- Needed: the pressure member between a disc spring and a brass friction plate, in a small slip clutch.
- The brass plate is 20 mm across and sits in a nylon ear that must not be rubbed.
- The shaft's seat is 8.96 mm in diameter with two flats 7 mm apart. The part must turn with the shaft, so that slipping never reaches the spring or the nut, and it must slide along the seat.
- From the plate's face to the hard stop behind the spring there is 2.65 mm.
- The spring is 18 mm across and 1.2 mm high when free. It gives the wanted 540 N at a height of 0.85 mm.
- The clutch slips at 1.6 N m, shared by two faces. Nobody adjusts it at assembly.
- Indoor use, no plating that could wear off; 3,000 a year.

With no adjustment, this part's thickness sets the clutch: 2.65 − 0.85 = 1.8 mm. The spring is only 0.35 mm compressed at 540 N, so an error of 0.05 mm changes the force by about a tenth. Sheet as rolled isn't that even. The blank is laser-cut from thicker stock and then ground to size, which also gives a flat rubbing face.

Stainless 304 needs no plating, so nothing wears off the ground face and changes the friction.

The outside is 19 mm. That supports the whole 18 mm spring yet stays 0.5 mm inside the brass plate's edge, clear of the nylon. The hole copies the seat, 9.15 mm round with flats 7.15 mm apart. The play lets the washer slide under the spring, while the flats make it turn with the shaft.

The part in FreeCAD (millimetres):

```python
"""Clutch washer. Keyed on the seat's two flats, and ground, since its thickness sets the spring."""

import math
import FreeCAD as App
import Part
from FreeCAD import Vector

KEYED_D = 19
CLUTCH_WASHER = 1.8
CLUTCH_BORE = 9
KEY_FLATS = 7
KEY_PLAY = 0.15

washer = Part.makeCylinder(KEYED_D / 2, CLUTCH_WASHER)

# The bore: two arcs joined by the key's flats
r = (CLUTCH_BORE + KEY_PLAY) / 2
y = (KEY_FLATS + KEY_PLAY) / 2
x = math.sqrt(r**2 - y**2)
bore = Part.Wire([
    Part.LineSegment(Vector(-x, -y, 0), Vector(x, -y, 0)).toShape(),
    Part.Arc(Vector(x, -y, 0), Vector(r, 0, 0), Vector(x, y, 0)).toShape(),
    Part.LineSegment(Vector(x, y, 0), Vector(-x, y, 0)).toShape(),
    Part.Arc(Vector(-x, y, 0), Vector(-r, 0, 0), Vector(-x, -y, 0)).toShape(),
])
washer = washer.cut(Part.Face(bore).extrude(Vector(0, 0, CLUTCH_WASHER)))

result = washer
Part.show(result)
```
